Design the end stop for a carrying rail on a camera drone. The rail is a tube, 10 mm outside and 8 mm inside, with a 0.5 mm chamfer round each end. Clip-on hangers with the camera gimbal and a satellite receiver sit near its ends, and can creep along it as the aircraft shakes.

- Keep a hanger from sliding off. Its jaw fits closely round the 10 mm rail, and its nearest face is 1 mm from the rail's end.
- Close the tube against dust and grit.
- Go in and come out by hand, many times, because hangers are changed in the field.
- Hold by itself, without glue or any hole in the rail.
- Leave no hard edge at the nose, where people take hold of the aircraft.
- Dry weather, -5 to 40 °C. Four on each aircraft, 8,000 a year.

A plug that holds by squeeze alone and still comes out by hand has to be soft, so I mould it in TPE.

The spigot is 7 mm long and 8.5 mm thick, half a millimetre over the tube's bore. A solid spigot that tight would be hard to push in. A core of about 5.4 mm leaves a wall of some 1.5 mm, which can give inward. The last millimetre tapers to 7.7 mm and finds the bore.

The cap is 14 mm across, so it stands 2 mm proud of the rail all round and blocks a hanger's jaw. It is 3 mm thick, and its outer edge slopes off to leave no corner at the nose. The core runs 1 mm into the cap, which keeps the section even. The mould parts level with the cap's underside, where the plug is widest. The line so runs round the 14 mm edge, 2 mm outside the rail, and stays in sight; any flash there is as soft as the plug and leaves no hard edge.

The model, in CadQuery:

```python
"""Rail plug. Closes a rail's end, and keeps the hangers on; z = 0 bears on the rail."""

import cadquery as cq

RAIL_D = 10
RAIL_WALL = 1
SOFT_GRIP = 0.5
PLUG_D, PLUG_CAP, PLUG_SPIGOT, PLUG_CORE_D = 14, 3, 7, 5.4


def turned(profile):
    """A half section of (diameter, z) corners, revolved about z."""
    return cq.Workplane("XZ").polyline([(d / 2, z) for d, z in profile]).close().revolve(360, (0, 0), (0, 1))


bore = RAIL_D - 2 * RAIL_WALL + SOFT_GRIP
plug = turned([(0, PLUG_CAP), (PLUG_D - 2.4, PLUG_CAP), (PLUG_D - 0.2, PLUG_CAP - 1), (PLUG_D, 0), (bore, 0), (bore - 0.03, 1 - PLUG_SPIGOT), (bore - 0.8, -PLUG_SPIGOT),
               (PLUG_CORE_D, -PLUG_SPIGOT), (PLUG_CORE_D - 0.4, 1), (0, 1)])

result = plug
```
